- Keeps a track wheel on its fixed journal in a pool cleaner. It doesn't turn.
- Datum: y along the journal, from the wheel's front toward the cleaner (mm).
- Journal: tip at y 11; through bore 8.4 at the front, widening evenly to 9.0 at y 45. There a step opens to 12.8, free as far as y 53.5.
- A bearing bush with a 20 flange and a 12.5 bore lies flush with the journal's tip and must be held back.
- The wheel's front face turns round the pin's visible end, in a bore of 15.8.
- Side thrust: up to 20 N outward while the cleaner slews.
- Goes in from the front by thumb; a dealer must be able to free it from behind.
- Wet, chlorinated, in the sun. 100,000 a year.

A screw would need a tool and a thread in the journal. A snap pin uses the step that is already at the back of the bore. Acetal takes the bending; against sun and chlorine it must be a black, UV-stabilised copolymer grade for chlorinated water. The pin is moulded lying along the parting, so slots and barbs draw without slides.

The head is 14.8 mm across: it overlaps the bush's front by about 1.1 mm all round and clears the turning face by 0.5 mm. A blunt cone finishes its visible end.

The shank is 8.2 mm thick. Behind a bridge, a 3.6 mm slot splits it into two legs 19 mm long. Their barbs reach 5.2 mm radius and must pass the 4.2 mm radius of the bore, so each leg bends about 1.1 mm. The legs are 2.3 mm thick with round backs, whose skin lies 1.35 mm from the neutral axis, so the strain is 3 x 1.35 x 1.1/19² = 1.2%, well within what acetal bears in a snap.

The barbs catch 0.25 mm behind the step and overlap it by 0.7 mm. Tapered noses lead them in. They end at y = 51.8, where they can be pinched together for removal.

The model, in OpenSCAD:

```openscad
// Wheel pin.

$fn = 96;
eps = 0.01;

DRAFT = 0.5;
SNAP_PLAY = 0.25;
JOURNAL_BORE = 8.4;
JOURNAL_TIP = 11;
PIN_SLOT = 3.6;
PIN_LEG = 19;
PIN_BARB = 0.7;
PIN_BARB_WIDE = 4.4;
PIN_NOSE = 6.5;
// the head stands in the bore of the wheel's front face as a blunt cone
PIN_HEAD_D = 14.8;
PIN_HEAD = 1.2;
PIN_CONE = 2.5;
PIN_TIP_D = 4;
PLATE_FRONT = 43;
PLATE_BACK = PLATE_FRONT + 2;

function slope(angle) = tan(angle);

// A body of revolution about Y from [radius, y] corners
module turned(profile) {
    rotate([-90, 0, 0])
        rotate_extrude()
            polygon(profile);
}

// An upright slot from start to end along Y, widening by 1 degree to both sides of z = 0
module tapered_slot(start, end, width, amount) {
    for (side = [0, 1])
        mirror([0, 0, side])
            hull()
                for (y = [start + width / 2, end - width / 2])
                    translate([0, y, 0])
                        cylinder(h = amount, r1 = width / 2, r2 = width / 2 + amount * slope(1));
}

// Its head keeps the bearing bush, and so the wheel, on the journal; its two legs snap behind the step in the journal's bore under a thumb.
module wheel_pin() {
    r = (JOURNAL_BORE - 0.2) / 2;
    catch = PLATE_BACK + SNAP_PLAY;
    barb = JOURNAL_BORE / 2 + (PLATE_BACK - JOURNAL_TIP) * slope(DRAFT) + PIN_BARB;
    top = JOURNAL_TIP - PIN_HEAD;
    bridge = catch - PIN_LEG - 1;

    difference() {
        turned([
            [0, top - PIN_CONE], [PIN_TIP_D / 2, top - PIN_CONE],
            [PIN_HEAD_D / 2, top], [PIN_HEAD_D / 2, JOURNAL_TIP], [r, JOURNAL_TIP],
            [r, catch], [barb, catch], [barb, catch + 0.8],
            [r - 0.8, catch + PIN_NOSE], [0, catch + PIN_NOSE]
        ]);

        // Slot between the legs, broken by a bridge; flats let the barbs pass the bore
        tapered_slot(JOURNAL_TIP + 0.1, bridge - 1, PIN_SLOT, barb + 1);
        tapered_slot(bridge + 1, catch + 2 * PIN_NOSE, PIN_SLOT, barb + 1);
        for (side = [0, 1])
            mirror([0, 0, side])
                translate([-barb - 1, catch - 1, PIN_BARB_WIDE / 2])
                    cube([2 * barb + 2, PIN_NOSE + 1 + eps, barb + 1 - PIN_BARB_WIDE / 2]);
    }
}

wheel_pin();
```
